Two round plastic guides slide in seats under a powder feeder's lid and ride on a disc below. One part must keep both from turning, and from falling out when the lid is lifted. Two are needed a machine, 120 a year.

Datum: the disc's axis and the lid's underside.
- Guide A's axis is at +38 mm, guide B's at −38 mm, on one line. Each has a flat facing the disc's axis: A's at +32.5, B's at −33.5 mm.
- The flats are 8.4 and 10.5 mm wide. Their notches run from 1 mm above the lid's underside to 4 mm below it.
- Each guide may turn by 2.5° at most and must be free to move 1 mm down.
- The guides are 13.85 mm in diameter, their seats 14 mm.
- The lid has M3 threads, 6 mm deep, at +2 and −20 mm.
- The disc turns 7 mm below the lid. Abrasive metal powder; no rust allowed.

A flat strip between the guides holds both at once. Its ends enter the two notches and lie 0.05 mm from the flats. A play of 0.15 mm would allow 0.15 / 4.2, or 2° of turn, at guide A, and at the wider flat of B less, but only while strip and guides sit centred. The 3.4 mm holes let the strip shift by 0.2 mm, and a guide can back away by 0.075 mm in its seat. The gap at A could so grow to 0.425 mm, which is about 6° of turn and misses the 2.5° limit.

Even with 0.05 mm, the two gaps add up to 0.25 mm once the guides are pushed outward. All of it at A would be 3.4° of turn, so the strip is set at assembly. A straightedge along both guides squares it. With the guides pushed outward, shim strips then set equal gaps of about 0.12 mm at both flats before the screws are tightened, which leaves 0.12 / 4.2, or under 2° of turn.

The strip is 65.9 mm long, 14 mm wide and 1.5 mm thick. The width covers both flats fully. Lying against the lid, the strip leaves 1 mm above it in each notch, which is how far a guide can drop. M3 heads end 4.5 mm below the lid, 2.5 mm clear of the disc.

Its ends are 32.45 and 33.45 mm from the disc's axis; the two 3.4 mm holes are off centre like the threads. The strip therefore fits only one way round.

Stainless 304 needs no coating that could flake into the powder. It is laser-cut and tumbled, so its edges do not scrape the plastic.

The model, in OpenSCAD:

```openscad
// Shoe keeper: the strip that holds guide A (the spreader, toward +y) and guide B (the pick-up). The disc's axis is the z axis, and the lid's underside is at z = 49.

$fn = 96;
eps = 0.01;

CLEARANCE = 3.4;  // M3

GROOVE_R = 38;
BOWL_TOP = 52;
KEEPER_PLAY = 0.05;  // from each end to its flat, with all centred; shims set the two gaps equal at assembly
KEEPER_THICK = 1.5;
KEEPER_WIDE = 14;
KEEPER_CORNER_R = 1;
SHOE_FLATS = [-5.5, 4.5];  // spreader and pick-up, each from its seat on the groove
KEEPER_THREADS = [[0, 2], [0, -20]];

spreader = GROOVE_R + SHOE_FLATS[0] - KEEPER_PLAY;
pickup = -GROOVE_R + SHOE_FLATS[1] + KEEPER_PLAY;

module rect(x0, x1, y0, y1, r) {
    offset(r) offset(delta = -r)
        translate([x0, y0]) square([x1 - x0, y1 - y0]);
}

module keeper() {
    translate([0, 0, BOWL_TOP - 3 - KEEPER_THICK])
        difference() {
            linear_extrude(KEEPER_THICK)
                rect(-KEEPER_WIDE / 2, KEEPER_WIDE / 2, pickup, spreader, KEEPER_CORNER_R);

            // The clearance holes for the screws
            for (spot = KEEPER_THREADS)
                translate([spot[0], spot[1], -eps])
                    cylinder(d = CLEARANCE, h = KEEPER_THICK + 2 * eps);
        }
}

keeper();
```
